Police crews strap equipment to the back of a small robot. Design the platform that it stands on.

Positions are in mm, across and back from the platform's centre.
1. It lies on a flat lid that reaches from -94 to 92 back and 106 to each side. The box walls below the lid reach from -96 to 94.
2. M5 threads in the lid, open from above, are at (±92, -68), (±92, 45), (±56, 43) and (±44, -32).
3. The usable area is at least 200 x 200.
4. An aerial stands 115 in front of the centre. A 7 mm cable rises 116 in front, at 80 across. Gas springs pass 122 to either side.
5. Straps up to 30 wide must loop on near the corners.
6. The load is 45 kg standing still. With 11.3 kg aboard, a kerb knock gives 554 N.
7. It is used outdoors, and 100 are made each year.

A flat plate does this job, so it is laser-cut from 3 mm 5052-H32, tumbled to take off sharp edges that would cut straps, and powder coated. No fold is needed.

It measures 226 x 220 mm. That leaves 5 mm to the aerial, 6 to the cable and 9 to the springs. In front and behind it overhangs the box by at least 14 mm. The four strap slots, 36 x 4 mm, lie in that overhang, 103 mm from the centre, so a strap loops round the plate's edge, clear of the box walls. The cable rises right in front of one slot: the strap there must go through the 6 mm gap behind it, never round it.

The outer screws are 184 mm apart. If the plate carried the knock alone, as a line load midway, it would bend at 554 x 184 / 4 / 330 mm³ = 77 MPa. That is well below the alloy's yield of about 190, and the lid below helps. Eight 5.5 mm holes match the threads.

The part in build123d (millimetres):

```python
"""Payload bed."""

from build123d import *

CLEAR = {2: 2.4, 3: 3.4, 4: 4.5, 5: 5.5, 6: 6.6, 8: 8.4}
BED = (226, 220)
BED_T = 3
BED_SCREWS = [(s * x, y) for s in (-1, 1) for x, y in ((92, -68), (92, 45), (56, 43), (44, -32))]
BED_SLOT, BED_SLOT_AT = (36, 4), (82, 103)

with BuildPart() as bed:
    with BuildSketch():
        RectangleRounded(*BED, 2)
        with GridLocations(2 * BED_SLOT_AT[0], 2 * BED_SLOT_AT[1], 2, 2):  # for straps
            SlotOverall(*BED_SLOT, mode=Mode.SUBTRACT)
    extrude(amount=BED_T)
    with Locations(*BED_SCREWS):
        Hole(CLEAR[5] / 2)

result = bed.part
```
